Each arm of a toy quadcopter is a 3 × 3 mm carbon tube lying in an open channel of the frame. A small part must hold it down and come off again when a customer changes the arm.

Datum: the tube's axis, at the middle of the clamp's place. X runs outward and Z up; sizes in mm.

- Tube top at Z 1.5; channel 3.1 wide at the tube's underside and slightly wider above.
- The frame's top is at Z 1.9, with 1.35 screw holes at Y ±3.7 in 3.6 bosses, for 1.7 × 6 screws.
- Inboard of X −4.2 the frame rises to Z 4. Its channel ends at X 6.
- The tube must be squeezed with no looseness, whatever the small errors in height.
- When a hand presses on the craft, the tube lifts with 50 N.
- 200,000 a year, four per craft.

The tube's top lies 0.4 mm below the frame's, so a flat strap would land on the frame and leave the tube loose. I give the clamp a tongue 3 mm wide and 0.7 mm deep that enters the channel. It meets the tube while the bridge is still 0.3 mm above the frame. That gap stays open, so all the screw force goes into the tube.

The bridge is 8 mm long, 11.6 mm across and 2 mm thick. With 50 N in the middle of the 7.4 mm between screws, the bending moment is 50 × 7.4 / 4 = 93 N·mm. Over a section modulus of 8 × 2² / 6 = 5.3 mm³ that is 17 MPa without counting the tongue, well inside what ABS takes.

The screws' own pull bends the bridge more, because the gap stays open. They must pull with over 25 N each to keep the tube tight against those 50 N. At 50 N each, the moment at the tongue's edge, 2.2 mm from a screw, is 50 × 2.2 = 110 N·mm, or 21 MPa: about half of ABS's yield at some 40 MPa. At 100 N each it would be 41 MPa and the bridge would yield, so the screwdriver's torque must be set for about 50 N a screw.

A customer who changes an arm has no such screwdriver. The leaflet must say to stop turning as soon as the screw heads are seated and the tube no longer moves. Turned further, the bridge bends for good, at most until its ends land on the frame 0.3 mm below. It still presses on that tube, but may leave the next one loose, so each spare arm must come with a new clamp.

Its inner end clears the frame's step by 0.2 mm. It is injection moulded in ABS, parted at the bridge's underside, with plain 1.9 mm holes for the screws. The two ends are alike, so it fits either way round.

The model, in FreeCAD:

```python
"""Boom clamp. A bridge over a boom's channel, with a tongue that enters the channel and bears on the boom.

The boom is the carbon tube. Z counts from the floor under the craft, so the brief's datum, the tube's axis, is at Z 29.5 here.
"""

import math
import FreeCAD as App
import Part
from FreeCAD import Vector

DRAFT = 0.6
LEAD_IN = 0.3
CLEAR_D = 1.9
BOSS_D = 3.6
BOOM = 3
BOOM_Z = 29.5
CLAMP_LONG = 8
CLAMP_THICK = 2
CLAMP_SCREW_AT = 3.7
CLAMP_TONGUE = 0.7
CLAMP_Z = BOOM_Z + BOOM / 2 + CLAMP_TONGUE


def tan(angle):
    return math.tan(math.radians(angle))


def rectangle(length, width, z):
    """A rectangular wire, centred on the Z axis at height z."""
    x, y = length / 2, width / 2
    return Part.makePolygon([Vector(-x, -y, z), Vector(x, -y, z), Vector(x, y, z), Vector(-x, y, z), Vector(-x, -y, z)])


def rounded_rectangle(length, width, radius, z):
    """A rectangular wire with round corners, centred on the Z axis at height z."""
    x, y = length / 2, width / 2
    cx, cy = x - radius, y - radius
    up = Vector(0, 0, 1)
    return Part.Wire([
        Part.makeLine(Vector(-cx, -y, z), Vector(cx, -y, z)),
        Part.makeCircle(radius, Vector(cx, -cy, z), up, 270, 360),
        Part.makeLine(Vector(x, -cy, z), Vector(x, cy, z)),
        Part.makeCircle(radius, Vector(cx, cy, z), up, 0, 90),
        Part.makeLine(Vector(cx, y, z), Vector(-cx, y, z)),
        Part.makeCircle(radius, Vector(-cx, cy, z), up, 90, 180),
        Part.makeLine(Vector(-x, cy, z), Vector(-x, -cy, z)),
        Part.makeCircle(radius, Vector(-cx, -cy, z), up, 180, 270),
    ])


# The bridge narrows upward by the draft angle
width = 2 * CLAMP_SCREW_AT + BOSS_D + 2 * LEAD_IN
inset = CLAMP_THICK * tan(DRAFT)
bridge = Part.makeLoft([
    rounded_rectangle(CLAMP_LONG, width, BOSS_D / 2, CLAMP_Z),
    rounded_rectangle(CLAMP_LONG - 2 * inset, width - 2 * inset, BOSS_D / 2 - inset, CLAMP_Z + CLAMP_THICK),
], True, True)

# The tongue narrows downward by 5 degrees
inset = CLAMP_TONGUE * tan(5)
tongue = Part.makeLoft([
    rectangle(CLAMP_LONG - 2 * inset, BOOM - 2 * inset, CLAMP_Z - CLAMP_TONGUE),
    rectangle(CLAMP_LONG, BOOM, CLAMP_Z),
], True, True)

clamp = bridge.fuse(tongue).removeSplitter()

# Screw holes
for y in (-CLAMP_SCREW_AT, CLAMP_SCREW_AT):
    clamp = clamp.cut(Part.makeCylinder(CLEAR_D / 2, CLAMP_THICK + 2, Vector(0, y, CLAMP_Z - 1)))

result = clamp
Part.show(result)
```
